Users watch the rotor of a mini centrifuge through its hinged cover. Datum: spindle axis and bench, y rearward, z up, mm.

- Clears spinning tubes: radius 52 at z 70, radius 32 at z 101.
- Edge sits in a groove between radii 68 and 72; its floor is an arch of radius 275 about an x-wise axis, top at z 51.
- Hinge: 3 mm pins at y 75.3, z 44.5, in notches 13 wide at x ±16.5. Two 2.5 x 2 O-rings per notch drag on them.
- Opens to 100° and rests there on the rear wall, at y 79.
- Held by two hooks 3.4 wide at x ±19, undersides z 33.8, reaching radius 71.4, through slots 11.5 wide.
- Presses a plunger down to z 35.5 at (0, -70), through a slot 5.6 wide.
- Takes 30 N on top, and a loose 3 g tube at 28 m/s.
- Wiped with ethanol. 30,000 a year.

Clear and tough together point to polycarbonate: the loose tube brings ½ × 0.003 × 28² = 1.2 J. The lid is an injection-moulded dome with a 2 mm wall, gated at the crown.

Two tabs reach down to the hooks. Each has a window 5 x 6.2 mm whose lower edge lies at z 33.3, which leaves 0.5 mm under the hook. The edge lands at the front only and stays 0.4 mm clear at the hinge. Both gaps let the lid latch in spite of moulding scatter. A peg between the tabs works the plunger.

Pin holes are 3.2 mm, free on the pins. The O-rings sit in slots 1.7 mm wide, open below, which squeeze their 2 mm cord.

Behind the pins each knuckle has a heel that meets the rear wall at 100°. A shelf and gussets spread that load into the dome. Windows and pin holes face outward, so three slides form them.

The model, in CadQuery:

```python
"""Lid."""

import cadquery as cq
from math import cos, radians, sin, tan

SIDES = (-1, 1)
WALL, DRAFT = 2, 1.5
SKIRT_R, SKIRT_Z = 75, 6
RIM_Z = 52.5
ARCH_R = 275
LIP_H = 1.5
TAIL_Y = 80
DOME_R, DOME_Z, DOME_TOP = 71.4, 40, 120
HINGE_Y, HINGE_Z, LID_OPEN = 75.3, 44.5, radians(100)
BLOCK_W = 64
KNUCKLE_X = 16.5
KNUCKLE_W = 12.4
HEEL_DROPS = (7.5, 10.5)  # the open lid's heels lie on the rear wall, this far under the pins
HEEL_WALL = [(TAIL_Y - HINGE_Y - (HINGE_Z - drop - SKIRT_Z) * tan(radians(DRAFT)), -drop) for drop in HEEL_DROPS]
HEEL = [(y * cos(LID_OPEN) - z * sin(LID_OPEN), y * sin(LID_OPEN) + z * cos(LID_OPEN)) for y, z in HEEL_WALL]
HEEL_Z = HINGE_Z + HEEL[1][1]
SHELF_Z, SHELF_HALF, GUSSET_H, GUSSET_GAP = HINGE_Z + 4.7, [(50, 48), (28, HINGE_Y + 1)], 24, 7.6  # spread the heels' load into the dome
RIM_SHIFT = (0, 0.8, 0.22)  # the lid's edge lands at the front and stays 0.4 clear at the hinge
PIN_D = 3
DRAG_CORD = 2
DRAG_SLOT = 1.7
DRAG_STEP = 2.3
DRAG_XS = [s * KNUCKLE_X + k * DRAG_STEP for s in SIDES for k in SIDES]
TAB_X, TAB_W, TAB_Z = 19, 10.5, 30.5  # the two tabs that the hooks catch
TABS = (-TAB_X, TAB_X)
CATCH_W, CATCH_Z, CATCH_H = 5, 33.3, 6.2  # windows in the tabs
PEG_W, PEG_Z = 4, 35.5  # between the tabs; presses the plunger
PLAY = 0.2
LATCH_Y = -60


def turned(*outline):
    """A body of revolution about z from (r, z) corners."""
    return cq.Workplane("XZ").polyline(outline).close().revolve(360, (0, 0), (0, 1))


def under_rim(drop):
    """All that lies below the arched rim, lowered by drop."""
    return (
        cq.Workplane("YZ", origin=(0, 0, RIM_Z - drop - ARCH_R))
        .circle(ARCH_R)
        .extrude(2 * SKIRT_R, both=True)
    )


def dome(inset):
    r, h = DOME_R - inset, DOME_TOP - DOME_Z - inset
    return (
        cq.Workplane("XZ", origin=(0, 0, DOME_Z))
        .lineTo(r, 0)
        .ellipseArc(r, h, 0, 90)
        .close()
        .revolve(360, (0, 0), (0, 1))
    )


def catch_windows():
    return (
        cq.Workplane("XZ", origin=(0, LATCH_Y - 3, CATCH_Z + CATCH_H / 2))
        .pushPoints([(x, 0) for x in TABS])
        .rect(CATCH_W, CATCH_H)
        .extrude(20)
        .edges("|Y")
        .fillet(0.6)
    )


def drag_slots():
    """Open below; each holds an O-ring in line with the pin."""
    return (
        cq.Workplane("XY", origin=(0, HINGE_Y, HINGE_Z - 4))
        .pushPoints([(x, 0) for x in DRAG_XS])
        .box(DRAG_SLOT, 20, 8 + PIN_D + 2 * DRAG_CORD)
    )


def pin_hole(d):
    return cq.Workplane("YZ", origin=(0, HINGE_Y, HINGE_Z)).circle(d / 2).extrude(BLOCK_W / 2, both=True)


def shelf(bottom, top):
    outline = [*SHELF_HALF, *[(-x, y) for x, y in reversed(SHELF_HALF)]]
    return cq.Workplane("XY", origin=(0, 0, bottom)).polyline(outline).close().extrude(top - bottom)


def tab(x, z, width):
    """A tongue that narrows downwards to z."""
    half, lean = width / 2, 13 * tan(radians(2))
    return (
        cq.Workplane("XZ")
        .polyline([(x - half + lean, z), (x + half - lean, z), (x + half, z + 13), (x - half, z + 13)])
        .close()
        .extrude(SKIRT_R)
    )


knuckle = (
    cq.Workplane("YZ", origin=(0, HINGE_Y, HINGE_Z))
    .circle(3.6)
    .extrude(KNUCKLE_W, both=True)
    .polyline([
        (-16, -0.5), (-11, -0.5), (-0.8, -3.4), (2.8, -2), (3.65, 0), (3.7, HEEL[0][1]),
        *HEEL, (HEEL[1][0] - 0.3, HEEL[1][1] + 2), (-16, GUSSET_H),
    ])
    .close()
    .extrude(KNUCKLE_W, both=True)
    .intersect(
        cq.Workplane("XY", origin=(0, HINGE_Y, HEEL_Z))
        .rect(KNUCKLE_W, 40)
        .extrude(GUSSET_H, both=True, taper=0.6)
    )
    .cut(
        cq.Workplane("XY", origin=(0, HINGE_Y, SHELF_Z + WALL + 0.2))
        .rect(GUSSET_GAP, 40)
        .extrude(GUSSET_H, taper=-0.6)
    )
)

tabs = tab(0, PEG_Z, PEG_W)
for x in TABS:
    tabs = tabs.union(tab(x, TAB_Z, TAB_W))
tabs = tabs.intersect(
    turned((DOME_R - 1.85, TAB_Z), (DOME_R - 0.8, TAB_Z), (DOME_R - 0.48, TAB_Z + 2), (DOME_R - 0.3, TAB_Z + 13), (DOME_R - 2, TAB_Z + 13))
)

lid = dome(0).cut(under_rim(LIP_H).translate(RIM_SHIFT))
lid = lid.cut(
    shelf(TAB_Z, SHELF_Z).cut(turned((0, TAB_Z), (DOME_R - 0.7, TAB_Z), (DOME_R - 0.52, SHELF_Z), (0, SHELF_Z)))
)  # draft under the shelf
lid = lid.union(shelf(SHELF_Z, SHELF_Z + WALL))
for s in SIDES:
    lid = lid.union(knuckle.translate((s * KNUCKLE_X, 0, 0)))
lid = (
    lid.cut(dome(WALL))
    .union(tabs)
    .cut(catch_windows())
    .cut(drag_slots())
    .cut(pin_hole(PIN_D + PLAY))
)

result = lid
```
